Fog from an ultrasonic atomiser must climb about a metre through the core of a lamp tower, and what condenses has to run back down. Measured from the deck below, a cemented PVC socket for 50 mm pipe ends at 1,027 mm. At the bottom the part slides in an O-ring socket, also for 50 mm pipe, whose seat is at 6 mm. Warmth may lengthen the part by up to 3 mm. On the way it passes two plates with 54 mm holes and stays out of the UV light. The fan behind the fog gives only about 1 mbar. 200 are needed a year.

With so little pressure and returning water, the path should be wide, straight and smooth, so it is a single length of pipe without joints. Standard 50 mm PVC pipe with a 2 mm wall has a 46 mm bore, cements to the upper socket and stands the disinfectant. Since no UV reaches it, plain PVC will last.

The top goes home at 1,027 mm. The bottom must hang 3 mm above its seat at 6 mm, so the length is 1,027 - 9 = 1,018 mm. PVC grows about 0.07 mm per metre and kelvin, so 3 mm covers a warming of some 42 K.

Both ends are faced square in a lathe. A 1.2 mm chamfer outside leads the lower end past the O-ring without nicking it and leaves 0.8 mm of flat at the end.

The part in build123d (millimetres):

```python
"""Riser. It stands upright; z = 0 is its lower end, 9 mm above the deck."""

from build123d import *

DECK_Z = 393
DECK_T = 6
DECK_TOP = DECK_Z + DECK_T
PIPE_LEAD = 0.8
PLATE_ZS, PLATE_T = (451, 1406), 6
HEAD_Z = PLATE_ZS[1] + PLATE_T
RISER_PLAY = 3
RISER_D = 50
RISER_T = 2
RISER_LEAD = 1.2
SOCKET_SEAT = 6
HUB_SOCKET = 14
RISER_Z = DECK_TOP + SOCKET_SEAT + RISER_PLAY
RISER_L = HEAD_Z + HUB_SOCKET - RISER_Z


def bevelled(profile):
    """The corners of a turned profile (r, z); a third number is that corner's chamfer."""
    points = []
    for before, here, after in zip(profile[-1:] + profile[:-1], profile, profile[1:] + profile[:1]):
        corner = Vector(here[:2])
        points += [corner + (Vector(other[:2]) - corner).normalized() * here[2] for other in (before, after)] if len(here) > 2 else [corner]
    return [(p.X, p.Y) for p in points]


def half_section(profile):
    with BuildSketch(Plane.XZ, mode=Mode.PRIVATE) as section:
        Polygon(*bevelled(profile), align=None)
    return section.sketch


def pipe_profile(d, wall, length, lead=PIPE_LEAD):
    """A pipe with a lead-in at each end."""
    return [(d / 2 - wall, 0), (d / 2, 0, lead), (d / 2, length, lead), (d / 2 - wall, length)]


RISER_PROFILE = pipe_profile(RISER_D, RISER_T, RISER_L, RISER_LEAD)
profile = RISER_PROFILE

with BuildPart() as part:
    revolve(half_section(profile), Axis.Z)

result = part.part
```
